A delivery robot of 70 kg laden rolls on two rear casters that are too tall to fit under its base plate. This part holds both from above it. Datum: the plate's top face, midway between the casters; x runs fore and aft, y across.

- Base plate: M5 threads at x ±51, y ±36.
- Casters: mounting faces 44 mm above the datum, centred at y ±114, each with four M6 threads on a 45 mm square.
- Nothing below those faces within 60 mm of a caster's axis, where it swivels.
- The battery tray rests on top, at most 50 mm above the datum, held by M4 screws from above at x 25, y ±20.
- Load: 350 N upward on one caster when the robot drops off a sill; the wheel trails its axis by 18 mm.
- Dry indoor use; 2,000 a year.

Two seats outboard of the feet, with free swivel room below them, suggest a hat section with flat wings. I cut it from 5 mm S235 and bend it, so nothing is welded. The legs are 104 mm long and end at y ±52, which is 62 mm from each caster's axis.

The wings run on to y ±143 and are 58 mm wide. With the wheel trailing outward the lever to the leg's end is 62 + 18 = 80 mm. That gives 350 x 80 / 242 = 116 MPa, half of the steel's yield.

The flat top, 49 mm up, carries the battery tray and has its two M4 threads. The foot holes begin only about 3 mm from the bends and would be pulled out of round, so holes are drilled after bending. Zinc plating protects the steel.

CAD program (CadQuery, mm):

```python
"""Caster bracket."""

import cadquery as cq

BOTH = (-1, 1)  # along y: the robot's left, then its right; along x: front, then rear
CLEAR = {3: 3.4, 4: 4.5, 5: 5.5, 6: 6.6, 8: 9}
BASE_Z = 34
BASE_T = 5
BASE_TOP = BASE_Z + BASE_T
CASTER_SIZES = {"front": (75, 18, 104), "rear": (75, 18, 83)}  # wheel, trail, height
CASTER_X = 142
CASTER_Y = 114
CASTER_PITCH = 45
HAT_W, HAT_L, HAT_T, HAT_LEG, HAT_FOOT, HAT_WING = 80, 286, 5, 104, 118, 58
HAT_SCREWS = [(s * 51, t * 36) for s in BOTH for t in BOTH]
CASTER_SCREWS = [(s * CASTER_PITCH / 2, t * CASTER_PITCH / 2) for s in BOTH for t in BOTH]
BATTERY_X = 26
CRADLE_Z = CASTER_SIZES["rear"][2] + HAT_T
KEEPER_SCREW_X = 141
KEEPER_SCREW_Y = 20
BATTERY_SCREWS = [(s * KEEPER_SCREW_X, t * KEEPER_SCREW_Y) for s in BOTH for t in BOTH]


def moved(places, x=0.0, y=0.0):
    return [(u + x, v + y) for u, v in places]


def hat_section(width, height, span, t, r):
    """The section of a hat from its outer sizes, feet on y = 0, bent with inner radius r."""
    outside = width / 2
    inside = outside - t
    return (
        cq.Workplane("XZ")
        .moveTo(0, height - t)
        .lineTo(inside - r, height - t)
        .tangentArcPoint((inside, height - t - r), relative=False)
        .lineTo(inside, t + r)
        .tangentArcPoint((outside + r, 0), relative=False)
        .lineTo(span / 2, 0)
        .lineTo(span / 2, t)
        .lineTo(outside + r, t)
        .tangentArcPoint((outside, t + r), relative=False)
        .lineTo(outside, height - t - r)
        .tangentArcPoint((inside - r, height), relative=False)
        .lineTo(0, height)
        .mirrorY()
    )


HAT_H = CRADLE_Z - BASE_TOP
HAT_TAPS = moved(BATTERY_SCREWS[2:], BATTERY_X - CASTER_X)

# flat wings, under which the casters swivel
wings = (
    cq.Workplane("XY", origin=(0, 0, HAT_H - HAT_T))
    .rect(HAT_WING, HAT_L)
    .extrude(HAT_T)
)

result = (
    hat_section(HAT_W, HAT_H, HAT_FOOT, HAT_T, HAT_T)
    .extrude(HAT_LEG / 2, both=True)
    .union(wings)
    .copyWorkplane(cq.Workplane("XY"))
    .pushPoints(HAT_SCREWS)
    .circle(CLEAR[5] / 2)
    .cutBlind(HAT_H)
    .copyWorkplane(cq.Workplane("XY"))
    .pushPoints(moved(CASTER_SCREWS, y=-CASTER_Y) + moved(CASTER_SCREWS, y=CASTER_Y))
    .circle(CLEAR[6] / 2)
    .cutBlind(HAT_H)
    .copyWorkplane(cq.Workplane("XY"))
    .pushPoints(HAT_TAPS)
    .circle(4 / 2)  # M4
    .cutBlind(HAT_H)
)
```
